- Turns at 180 to 1,800 rpm and drives two couplers in opposite directions, 5 mm each way.
- Heights in mm from the lower bearing's underside, shaft upright.
- Two ball bearings, 20 bore, 14 wide: 0 to 14 and 41 to 55. A loose spacer stands between their inner rings.
- Flywheel below: bore 19, hub from -14.5 to 0, pressed on, with a 6 x 4 x 12 key as reserve. An M8 screw from below clamps hub, rings and spacer together.
- Coupler bearings: 35 bore, 10 wide, middles at 70.5 and 101.5, each held by a 1.5 mm circlip. They are fitted whole, one from each end.
- Each coupler pulls with 2,140 N at most, the two always opposed, but unequal when the arms that they drive carry unequal loads. Torque swings by up to 10.7 N m.
- Enclosed, warm, greased bearings.
- 800 a year; it should outlast the machine.

Equal pulls cancel as forces but leave a couple: 2,140 N x 31 mm = 66 N m. At the 20 mm bearing seat that bends the shaft with up to 84 MPa. Unequal loads can bend it more. The limit, with no pull at all on the lower coupler, is 2,140 N x 53.5 mm = 114 N m at the upper bearing's middle, or 146 MPa. I therefore use heat-treated 42CrMo4, turned from bar in one piece and ground on its seats. A built-up crank would add joints just where the torque reverses.

The eccentrics are 35.01 across, offset 5 to opposite sides, with two 41 cheeks between them, one as the shoulder for each bearing. Below them the shaft has a 24 collar. It rests on the upper bearing's ring, and it lies 0.5 inside the eccentric's outline, so the lower coupler's bearing slides over it.

The bearing seats are 20.01. The flywheel's seat is 19.03, for 0.03 of interference. It ends 0.5 inside the lower bearing, so the hub clamps the ring and not the step. The keyway is 2.5 deep. The M8 thread is 18 deep.

The bearings' seats end in a radius of 0.5 at the collar and at both cheeks. A grinding wheel can't make sharp inside corners, and one at the collar would invite a fatigue crack where the shaft is bent most. The bearings' own chamfers, 0.6 or more, clear all three radii. The keyway's cut runs right through the seat's surface, at radius 9.515. If it stopped at the flywheel's bore, at 9.5, it would leave a film 0.015 thick in the key's way.

The model, in CadQuery:

```python
"""Eccentric shaft, upright. z = 0 lies 3 below the lower bearing's underside."""

import cadquery as cq

AXIS_Z = 135
THROW = 5
TONGUE_T = 12
EYE_H = 2.5
PAN_T = 3
PAN_Z = 18
PAN_TOP = PAN_Z + PAN_T
ISOLATOR_H = 25
PLATE_Z = PAN_TOP + ISOLATOR_H
MAIN_BEARING, BIG_END, SMALL_END = (20, 28.6, 47, 14), (35, 41.5, 55, 10), (17, 22, 30, 14)  # bore, inner ring, outside, width
BARREL_LIP = 3
SPACER_L = 27
BEARING_TOP = BARREL_LIP + 2 * MAIN_BEARING[3] + SPACER_L
CLIP_35 = (33, 1.6, 1.5)
CRANK_COLLAR_D = 24
CHEEK_D = 41
ECCENTRIC_LAND = 2.5
WHEEL_Z = 28
RECESS_DEPTH = 6.5
FLYWHEEL_BORE = 19
FLYWHEEL_PRESS = 0.03
FLYWHEEL_TAP = 18
CRANK_KEY = (6, 4, 2.5, 1.6)
KEY_L = 12


def turned(*points):
    """A body of revolution about z through corners (diameter, z)."""
    return cq.Workplane("XZ").polyline([(d / 2, z) for d, z in points]).close().revolve(360, (0, 0, 0), (0, 1, 0))


SHAFT_END_Z = WHEEL_Z + RECESS_DEPTH + 0.5
EYE_Z = TONGUE_T / 2 + EYE_H
COUPLER_MID = SMALL_END[3] / 2  # both bearings of a coupler have their middles so far beyond the eye of the arm that it drives
BIG_END_Z = EYE_Z + COUPLER_MID - BIG_END[3] / 2
ECCENTRIC_END = BIG_END_Z + BIG_END[3] + CLIP_35[1] + ECCENTRIC_LAND
CRANK_MID = AXIS_Z - PLATE_Z
SEAT_K5 = 0.01
SEAT_R = 0.5  # in the corners where the ground seats meet their shoulders; the bearings' chamfers clear it
FLYWHEEL_SEAT_D, FLYWHEEL_SEAT_END = FLYWHEEL_BORE + FLYWHEEL_PRESS, BARREL_LIP + 0.5  # the seat ends inside the bearing, so that the hub clamps the ring and not the step


def eccentric_seat():
    """One eccentric with its cheek and circlip groove, from the middle between the two."""
    d, top, (groove, width, _) = BIG_END[0] + SEAT_K5, BIG_END_Z + BIG_END[3], CLIP_35
    return turned((0, 0), (CHEEK_D, 0), (CHEEK_D, BIG_END_Z), (d, BIG_END_Z), (d, top), (groove, top), (groove, top + width), (d, top + width),
                  (d, ECCENTRIC_END - 0.4), (d - 2 * 0.4, ECCENTRIC_END), (0, ECCENTRIC_END))


d, z0, (key, _, depth, _) = MAIN_BEARING[0] + SEAT_K5, SHAFT_END_Z - PLATE_Z, CRANK_KEY
shaft = (
    turned((0, z0), (FLYWHEEL_SEAT_D - 2 * 0.6, z0), (FLYWHEEL_SEAT_D, z0 + 0.6), (FLYWHEEL_SEAT_D, FLYWHEEL_SEAT_END), (d, FLYWHEEL_SEAT_END + 1),
           (d, BEARING_TOP), (CRANK_COLLAR_D, BEARING_TOP), (CRANK_COLLAR_D, CRANK_MID - ECCENTRIC_END), (0, CRANK_MID - ECCENTRIC_END))
    .union(eccentric_seat().translate((THROW, 0, CRANK_MID)))
    .union(eccentric_seat().rotate((0, 0, 0), (1, 0, 0), 180).translate((-THROW, 0, CRANK_MID)))
)
for z in (BEARING_TOP, CRANK_MID - BIG_END_Z, CRANK_MID + BIG_END_Z):  # the collar and both cheeks
    circles = shaft.edges("%CIRCLE").filter(lambda e: abs(e.Center().z - z) < 0.001).vals()
    corner = min(circles, key=lambda e: e.radius())
    shaft = shaft.newObject([corner]).fillet(SEAT_R)

keyway = (
    cq.Workplane("YZ", origin=(FLYWHEEL_BORE / 2 - depth, 0, z0))
    .slot2D(2 * (KEY_L - 0.4), key, 90)
    .extrude(depth + FLYWHEEL_PRESS)  # right through the seat, which is larger than the flywheel's bore
)
shaft_end = cq.Workplane("XY", origin=(0, 0, z0))
result = (
    shaft.cut(keyway)
    .cut(shaft_end.circle(8 / 2).extrude(FLYWHEEL_TAP))
    .cut(shaft_end.circle(6.8 / 2).extrude(FLYWHEEL_TAP + 3))
)
```
